A motor's power connector needs space beneath it for solder cups and slack wire, which the housing lacks. Datum: connector axis and housing top; y runs to the rear, in mm.
- Connector: flange 41 square, body 30 across, reaching 10 below the flange; gasket between, squeezed to 0.8.
- Four M3 screws at ±15.9 both ways clamp connector and pedestal to the housing. Their tapped holes go through its wall, and thread sealant shuts them.
- Housing: flat within x ±22.9 and as far as its end at y = 23.5; gasket squeezed to 0.8; bare seats 4 across and 0.2 deep at x ±16.2, y ±8.8.
- Leads rise through a bush 19 x 8 at y = 14.5, loop forward to y = -25 and up to 17 high.
- An earth screw with its ring terminal, 8 across and 5.1 high, stands on the housing at x = -11.5, y = 2; the terminal reaches forward to y = -10.
- The earth path from connector to housing must not rely on screws alone.
- No taller than 30, nor beyond y = 26.
- IP65; 20,000 a year.

This is a small hollow box with many details, so it is die-cast in A380, with only the screw holes drilled. It stands 22.2 mm high, which clears both the cups and the wire loop under a 3.5 mm roof. The front reaches 31.5 mm forward at the foot to house the loop, and leans back to 27.5 mm at the top. Walls are 2.5 mm at the foot and drafted.

Four feet, 2.6 mm across and 1 mm long, pass inside the lower gasket into the housing's bare seats. Four collars, 0.8 mm high, meet the connector's flange round the screws. Both are masked from paint. They make the earth path metal to metal, provided the connector's own finish conducts, and stop the gaskets at 0.8 mm, so the screws cannot crush them.

Columns on the side walls stand under the collars, and a rib above each foot helps take the screw load down to the housing.

The part in CadQuery (millimetres):

```python
"""Pedestal. Origin on its foot, on the connector's axis and 0.8 above the housing's top; z up, y to the rear."""

from math import copysign, degrees, radians, tan
import cadquery as cq

DRAFT, CORE_DRAFT = 2, 3  # degrees: of columns and ribs; of roof hole, feet and collars
LEAST_CAST_R = 0.6
LEAD = 0.5
SLIP = 0.08  # a small step off an edge, to test for metal there
CLEAR = {2.5: 2.7, 3: 3.4, 4: 4.5, 5: 5.5}
GASKET_GAP = 0.8
SPOT_DEPTH = 0.2
POWER = dict(thread=34.9, mouth=30.6, flange=41, holes=31.8, rear=30, pin=2.4, sunk=2.8, key=0)  # 1 3/8-18 UNEF
SHELL_M = 3
PEDESTAL_H, PEDESTAL_W, PEDESTAL_REAR, PEDESTAL_DRAFT = 22.2, 41.6, 22, 1
PEDESTAL_FRONT, PEDESTAL_BOW, PEDESTAL_R = (31.5, 30.3, 27.5), 2.2, 2.5  # front at foot, waist and top
PEDESTAL_WALL, PEDESTAL_ROOF, COLUMN_D = 2.5, 3.5, 7
STOP_X, STOP_Y, STOP_D, STOP_COLLAR_D = 16.2, 8.8, 2.6, 6


def slope(angle):
    return tan(radians(angle))


def square(pitch):
    return [(x * pitch / 2, y * pitch / 2) for x, y in ((-1, -1), (1, -1), (1, 1), (-1, 1))]


def discs(diameter, places, z, height):
    """Drafted discs that narrow away from height z, downward if height is negative."""
    return (
        cq.Workplane("XY", origin=(0, 0, z))
        .workplane(invert=height < 0)
        .pushPoints(places)
        .circle(diameter / 2)
        .extrude(abs(height), taper=CORE_DRAFT)
    )


def inside_corners(part):
    """A casting's sharp concave edges."""
    solid = part.solids().val()
    corners = []
    for edge in solid.Edges():
        faces = edge.ancestors(solid, "Face").Faces()
        if len(faces) == 2:
            middle = edge.positionAt(0.5)
            first, second = (face.normalAt(middle) for face in faces)
            if degrees(first.getAngle(second)) > 25 and solid.isInside(middle + (first - second).normalized() * SLIP):
                corners.append(edge)
    return part.newObject(corners)


POWER_PLACES = square(POWER["holes"])
STOP_PLACES = [(x * STOP_X, y * STOP_Y) for x, y in square(2)]
ROOF_HOLE_D = POWER["rear"] + 1


def rounded_rect(width, height, radius):
    return cq.Sketch().rect(width, height).vertices().fillet(radius).reset()


def pedestal_outline(z, inset=0.0):
    """At height z: straight sides and back, and a bowed front that leans back more toward the top."""
    foot, waist, top = PEDESTAL_FRONT
    t, lean = z / PEDESTAL_H, z * slope(PEDESTAL_DRAFT) + inset
    front = foot + (4 * waist - 3 * foot - top) * t + (2 * foot + 2 * top - 4 * waist) * t * t - inset
    side, rear = PEDESTAL_W / 2 - lean, PEDESTAL_REAR - lean
    return (
        cq.Sketch()
        .segment((side, PEDESTAL_BOW - front), (side, rear))
        .segment((side, rear), (-side, rear))
        .segment((-side, rear), (-side, PEDESTAL_BOW - front))
        .arc((-side, PEDESTAL_BOW - front), (0, -front), (side, PEDESTAL_BOW - front))
        .assemble()
        .vertices()
        .fillet(max(PEDESTAL_R - inset, 1))
        .reset()
    )


def pedestal_room(z):
    """The hollow at height z, with a column on the side walls for each screw and a rib for each foot."""
    grow = z * slope(DRAFT)
    room = pedestal_outline(z, PEDESTAL_WALL + z * slope(1))
    for x, y in POWER_PLACES:
        column = rounded_rect(2 * (COLUMN_D + grow), (1 + (y > 0)) * COLUMN_D + 2 * grow, COLUMN_D / 2 - 1 + grow)
        place = (x + copysign(COLUMN_D / 2, x), y + max(copysign(COLUMN_D / 2, y), 0))
        room = room.push([place]).face(column, mode="s").reset()
    rib = STOP_D / 2 + LEAD
    places = [(x + copysign(2 * rib, x), y + copysign(2 * rib, y)) for x, y in STOP_PLACES]
    post = rounded_rect(6 * rib + 2 * grow, 6 * rib + 2 * grow, rib + grow)
    return room.push(places).face(post, mode="s").reset().clean()


def loft_through(section, heights):
    sketches = [section(z).moved(cq.Location((0, 0, z))) for z in heights]
    return cq.Workplane("XY").placeSketch(*sketches).loft()


def pedestal_casting():
    foot, top, roof = 0, PEDESTAL_H, PEDESTAL_H - PEDESTAL_ROOF
    casting = (
        loft_through(pedestal_outline, (foot, top / 2, top))
        .edges(">Z")
        .fillet(0.8)
        .cut(loft_through(pedestal_room, (foot, roof / 2, roof)))
        .cut(discs(ROOF_HOLE_D + LEAD, [(0, 0)], top, -PEDESTAL_ROOF - 1))
    )
    return (
        inside_corners(casting)
        .fillet(LEAST_CAST_R)
        .union(discs(STOP_D, STOP_PLACES, foot, -GASKET_GAP - SPOT_DEPTH))
        .union(discs(STOP_COLLAR_D, POWER_PLACES, top, GASKET_GAP))
    )


def make_pedestal():
    return (
        pedestal_casting()
        .copyWorkplane(cq.Workplane("XY", origin=(0, 0, PEDESTAL_H + GASKET_GAP)))
        .pushPoints(POWER_PLACES)
        .hole(CLEAR[SHELL_M])
    )


result = make_pedestal()
```
